The upper half of a pipe clamp is a hollow arch that a crane lifts off at every joint. We need the piece that closes its top and takes the two lifting eyes.

Measure from the pipe axis. The two side cheeks are 120 mm apart inside. Their top edge is level at 860 mm, out to 199 mm either side of the middle. From there it falls at 26 degrees to a point 377 mm out and 773 mm up, where a 10 mm curved band takes over, flush with the edge.

One eye stands on each slope, midway between the cheeks. Its foot is 84 mm long and 20 mm wide. Allow 2.5 kN for the half with its inserts, and assume that one eye may take it all. It works in the rain, and water must not lie inside the arch. Yearly need: 120.

One folded strip follows the whole edge: a level middle and two wings, each bent down 26 degrees. Three separate plates would need two more welds across the top, right where rain lands.

The strip is 10 mm S235, 120 mm wide to fit between the cheeks, and as thick as the bands it meets. For the worst lift I treat it as a beam across the 120 mm between the cheeks: 2.5 kN × 120 / 4 = 75 Nm. On the 84 mm under the eye's foot that is 54 MPa, so plain mild steel is enough.

The inside bend radius is 16 mm, which suits this thickness on a press brake. The bends stay close to the knees, so the eyes stand on flat plate. Each wing stops 1 mm short of the curved band, which leaves a gap for the seam. The piece is laser-cut, folded, welded in and painted.

The model, in FreeCAD:

```python
"""Crown."""

from math import cos, radians, sin, tan

import FreeCAD as App
import Part
from FreeCAD import Vector

PLATE = 10
RING_R = 860
RING_W = 140
SPAN = RING_W - 2 * PLATE  # between the cheeks
CROWN_UP, CROWN_ANGLE, CROWN_BEND = 860, 26, 16
OUT = Vector(sin(radians(CROWN_ANGLE)), cos(radians(CROWN_ANGLE)), 0)  # square to the sloping leg
MID = Vector(sin(radians(CROWN_ANGLE / 2)), cos(radians(CROWN_ANGLE / 2)), 0)  # through the middle of the bend
CROWN_END = OUT * RING_R
CROWN_X = CROWN_END.x - (CROWN_UP - CROWN_END.y) / tan(radians(CROWN_ANGLE))
CROWN_TIP = CROWN_END * (1 - PLATE / RING_R) + Vector(-OUT.y, OUT.x, 0)
TOP_TIP = CROWN_TIP + OUT * PLATE

# both faces of the plate bend about the same centre
r = CROWN_BEND
R = CROWN_BEND + PLATE
BEND = Vector(CROWN_X - R * tan(radians(CROWN_ANGLE / 2)), CROWN_UP - R, 0)
INNER_TOP, INNER_MID, INNER_END = Vector(BEND.x, CROWN_UP - PLATE, 0), BEND + MID * r, BEND + OUT * r
OUTER_TOP, OUTER_MID, OUTER_END = Vector(BEND.x, CROWN_UP, 0), BEND + MID * R, BEND + OUT * R


def left(p):
    """The same point on the left leg."""
    return Vector(-p.x, p.y, p.z)


outline = [
    # inner face, left to right
    Part.LineSegment(left(CROWN_TIP), left(INNER_END)),
    Part.Arc(left(INNER_END), left(INNER_MID), left(INNER_TOP)),
    Part.LineSegment(left(INNER_TOP), INNER_TOP),
    Part.Arc(INNER_TOP, INNER_MID, INNER_END),
    Part.LineSegment(INNER_END, CROWN_TIP),
    # outer face, right to left
    Part.LineSegment(CROWN_TIP, TOP_TIP),
    Part.LineSegment(TOP_TIP, OUTER_END),
    Part.Arc(OUTER_END, OUTER_MID, OUTER_TOP),
    Part.LineSegment(OUTER_TOP, left(OUTER_TOP)),
    Part.Arc(left(OUTER_TOP), left(OUTER_MID), left(OUTER_END)),
    Part.LineSegment(left(OUTER_END), left(TOP_TIP)),
    Part.LineSegment(left(TOP_TIP), left(CROWN_TIP)),
]
face = Part.Face(Part.Wire([c.toShape() for c in outline]))
face.translate(Vector(0, 0, -SPAN / 2))

result = face.extrude(Vector(0, 0, SPAN))
Part.show(result)
```
